Part that hangs a plate gripper from a turning wrist. Datum: centre of the gripper base's top face.

- Base: 74 x 66 mm. Four M3 screws come up from it at x ±32.5, y ±14, and stand 6 mm out.
- A motor stands on the base: 42 mm square, 20 mm high, its wires leaving in y.
- Wrist shaft: axis at x -26, y 19. Its 8.04 mm seat runs from 23 to 29 mm up, with a 10 mm head below. A spacer rests on top at 29 mm.
- A fixed 5 mm pin, 46 mm from the wrist axis, dips 2.5 mm below the 29 mm level. With the wrist at home it stands at x -26, y -27, and the wrist turns clockwise from there, seen from above. It must stop the wrist 2 degrees beyond each end of a 90 degree turn.
- A home sensor looks for a screw head at x -4, y -12.
- Sheet covers 1 mm thick wrap the sides, flush with the base, on M4 screws: x ±32.5 at 5.5 mm up, and on the end centres at 12 mm up.
- Load: 7 N hanging 32 mm off the axis. 400 a year.

The motor takes the middle, so the yoke is a bridge over it: a 6 mm top on two 7 mm legs, leaving 23 mm of height for the 20 mm motor. Both long sides stay open for its wires. I mill it from 6061, with the top side first and then the motor's room from below.

The shaft is pressed into a reamed 8 mm bore, 0.04 mm smaller than its seat. Its head bears on the underside, so the hanging load doesn't rely on the press fit. The head would foul one leg by 2 mm, so a 10.5 mm counterbore clears it.

The wrist stop needs no extra piece. A curved track, 6 mm wide and 3 mm deep, is cut into the top at 46 mm radius, and the fixed pin runs in it. Its ends allow 2 degrees beyond the quarter turn each way.

The outline is 72 x 64 mm, so the 1 mm covers finish flush with the base. The legs hold their threads and the base's.

CAD program (CadQuery, mm):

```python
"""Gripper yoke."""

from math import cos, degrees, radians, sin
import cadquery as cq

CORE = {2.5: 2.05, 3: 2.5, 4: 3.3}  # tap drills
GRIP_X = -230
WRIST_X = -256
WRIST_Y = 19
WRIST_TURN = 90
WRIST_OVER = 2
WRIST_D = 8
STOP_R = 46
STOP_D = 5
WRIST_SENSOR = (22, -12)
GRIP_L = 74
GRIP_W = 66
YOKE_H = 29
YOKE_T = 6
YOKE_X = 32.5
SKIN = 1
YOKE_SCREWS, SKIN_SIDE_Z, SKIN_END_Z = [(x, y) for x in (-YOKE_X, YOKE_X) for y in (-14, 14)], 5.5, 12
SIDES = (-1, 1)


def tapped(plane, points, m, depth):
    """Blind threads, with the tap drill's run-out."""
    drill = cq.Workplane(plane).pushPoints(points).circle(CORE[m] / 2).extrude(depth + m / 2)
    thread = cq.Workplane(plane).pushPoints(points).circle(m / 2).extrude(depth)
    return drill.union(thread)


WRIST_FLAG = (WRIST_X - GRIP_X + WRIST_SENSOR[0], WRIST_SENSOR[1])  # a screw head, under the sensor at home

axis, end = (WRIST_X - GRIP_X, WRIST_Y), degrees(0.5 / STOP_R) - WRIST_OVER


def around(r, angle):
    """A point at a radius and an angle about the wrist's axis."""
    return axis[0] + r * cos(radians(angle)), axis[1] + r * sin(radians(angle))


yoke = (
    cq.Workplane("XY")
    .box(GRIP_L - 2 * SKIN, GRIP_W - 2 * SKIN, YOKE_H, centered=(True, True, False))
    .edges("|Z")
    .fillet(1.2)
    .cut(cq.Workplane("XY").rect(2 * YOKE_X - 7, GRIP_W).extrude(YOKE_H - YOKE_T))
    .cut(cq.Workplane("XY").moveTo(*axis).circle(WRIST_D / 2).extrude(YOKE_H))
    .cut(cq.Workplane("XY").moveTo(*axis).circle(10.5 / 2).extrude(YOKE_H - YOKE_T))
)

# the stop pin's track
a0, a1 = end - 90, WRIST_TURN - 90 - end
inner, outer = STOP_R - (STOP_D + 1) / 2, STOP_R + (STOP_D + 1) / 2
track = (
    cq.Workplane("XY", origin=(0, 0, YOKE_H))
    .moveTo(*around(outer, a0))
    .threePointArc(around(outer, (a0 + a1) / 2), around(outer, a1))
    .tangentArcPoint(around(inner, a1), relative=False)
    .threePointArc(around(inner, (a0 + a1) / 2), around(inner, a0))
    .tangentArcPoint(around(outer, a0), relative=False)
    .close()
    .extrude(-3)
)

yoke = (
    yoke.cut(track)
    .cut(tapped(cq.Plane.XY(), YOKE_SCREWS, 3, 8))
    .cut(cq.Workplane("XY", origin=(0, 0, YOKE_H)).moveTo(*WRIST_FLAG).circle(3 / 2).extrude(-YOKE_T))
    .cut(cq.Workplane("YZ").moveTo(0, SKIN_END_Z).circle(4 / 2).extrude(GRIP_L / 2, both=True))
)
for s in SIDES:
    side = cq.Plane(origin=(0, s * (GRIP_W / 2 - SKIN), SKIN_SIDE_Z), xDir=(1, 0, 0), normal=(0, -s, 0))
    yoke = yoke.cut(tapped(side, [(x * YOKE_X, 0) for x in SIDES], 4, 6.5))

result = yoke
```
